Background: in a hand printing press, a wooden-based shirt board, 15 mm thick, sits on a carrier that slides along a steel bar. This part lies between board and bar, and ties the board to the carrier.

Requirements, measured from the centre of the part:
- The bar below is a tube 75 mm wide with 2 mm side walls, running lengthwise. The board's load should go into those walls and not into the middle of the tube's top.
- The carrier's two upright sides, 2.5 mm thick and 130 mm long, are joined for good to the underside. Their outer faces are 81 mm apart.
- The board is fixed from below, and nothing may show on its top. Its pilot holes are drilled to suit this part.
- Nothing may stand proud of either face.
- Load: 180 N downwards on the board, up to 175 mm to the side.
- 2,000 a year.

A flat steel plate does this: S235, 4 mm thick, laser cut, then welded to the carrier's sides.

It measures 120 x 200 mm. Under the side load the board rocks on the plate's edge, 60 mm out: 180 × 115 = 20.7 Nm. Three screws on the far side, 110 mm from that edge, share about 190 N, or 63 N each, which is modest for fibreboard.

The six 4.5 mm holes lie 50 mm to each side, at the middle and 88 mm either way. That keeps the screw heads 5 mm clear of the carrier's sides, which leaves room for their welds. They are countersunk from below to 8.1 mm, so a 4 mm screw sits flush.

A window, 56 x 160 mm, removes the middle. Along the window the plate rests on the bar only from 28 mm outwards, over its side walls. A 20 mm strip at each end ties the two halves together. The window saves nearly 0.3 kg.

CAD program (CadQuery, mm):

```python
"""Platen plate. Lies between bar and board"""

import cadquery as cq

PLATE_W = 120
PLATE_L = 200
PLATE_T = 4
PLATE_R = 10
WINDOW_W, WINDOW_L = 56, 160  # in the plate, which so bears over the bar's side walls
BOARD_SCREWS = [(x, y) for x in (-50, 50) for y in (-88, 0, 88)]
BOARD_HOLE = 4.5
BOARD_SINK = 8.1

window = (
    cq.Workplane("XY")
    .rect(WINDOW_W, WINDOW_L)
    .extrude(PLATE_T)
    .edges("|Z")
    .fillet(PLATE_R)
)

plate = (
    cq.Workplane("XY")
    .rect(PLATE_W, PLATE_L)
    .extrude(PLATE_T)
    .edges("|Z")
    .fillet(PLATE_R)
    .cut(window)
    .faces("<Z")
    .workplane(origin=(0, 0, 0))
    .pushPoints(BOARD_SCREWS)
    .cskHole(BOARD_HOLE, BOARD_SINK, 90)
)

result = plate
```
